A steel tube, 32 mm in diameter, carries the operator's handlebar out from the clamp frame of a handling tool. It is held at its inner end and needs a second support, which is yours.

The frame is a channel of 3 mm sheet, 178 mm wide inside. From the inner face of its web, the tube's axis stands 127 mm off and runs along the channel, 8 mm to one side of its centre line. Your support goes 328 mm from the frame's middle. The tube's inner hold is at 167 mm and the handlebar at 585 mm. A cylinder's guide rods come in as far as 349 mm.

Allow for a 200 N push at the handlebar, in any direction. 150 a year, indoors.

The support works as a fulcrum, so it sees more than the push: 200 × (585 − 167) / (328 − 167) is about 520 N. Most of that lies across the tube, which is the plane of a plate set square to it.

So it is a flat piece of 8 mm S235, laser-cut and welded to web and tube. A 32.4 mm hole takes the tube, in a rounded end of 30 mm radius. From there the sides spread to 80 mm at the web. The wide foot is for the channel's sake: its 3 mm sheet is the weak partner, and a longer weld spreads the load.

A push along the tube bends the plate the weak way. If it took all 200 N, the foot would see about 30 MPa. At 8 mm thick the plate also stays about 17 mm clear of the guide rods.

The model, in build123d:

```python
"""Bar post, drawn from the axis on which the frame tilts: the web's inner face is at x = -173, the channel's centre line at y = 8."""

import math
from build123d import *

HANDLE_D = 32
WEB_X = -176
CHANNEL_T = 3
BAR_POST_T = 8
SUPPORT = (-46, 16)


def sin(angle):
    return math.sin(math.radians(angle))


def cos(angle):
    return math.cos(math.radians(angle))


def span(a, b):
    """Distance and direction from a to b."""
    return math.dist(a, b), math.degrees(math.atan2(b[1] - a[1], b[0] - a[0]))


FLOOR_X = WEB_X + CHANNEL_T


def outline(*corners):
    """A face inside a belt that runs anticlockwise round corners (x, y) and circles (x, y, r); a negative r is a hollow."""
    corners, runs, edges = [(*c, 0)[:3] for c in corners], [], []
    for a, b in zip(corners, corners[1:] + corners[:1]):
        length, heading = span(a[:2], b[:2])
        heading -= math.degrees(math.asin((b[2] - a[2]) / length))
        runs.append(([Vector(c[0] + c[2] * sin(heading), c[1] - c[2] * cos(heading)) for c in (a, b)], Vector(cos(heading), sin(heading))))
    for (line, heading), (following, _) in zip(runs, runs[1:] + runs[:1]):
        edges.append(Edge.make_line(*line))
        if (line[1] - following[0]).length > 1e-6:
            edges.append(Edge.make_tangent_arc(line[1], heading, following[0]))
    return Face(Wire(edges))


with BuildPart() as part:
    with BuildSketch():
        add(outline((FLOOR_X, SUPPORT[1] + 40), (FLOOR_X, SUPPORT[1] - 40), (*SUPPORT, 30)))
        with Locations(SUPPORT):
            Circle(HANDLE_D / 2 + 0.2, mode=Mode.SUBTRACT)
    extrude(amount=BAR_POST_T)

result = part.part
```
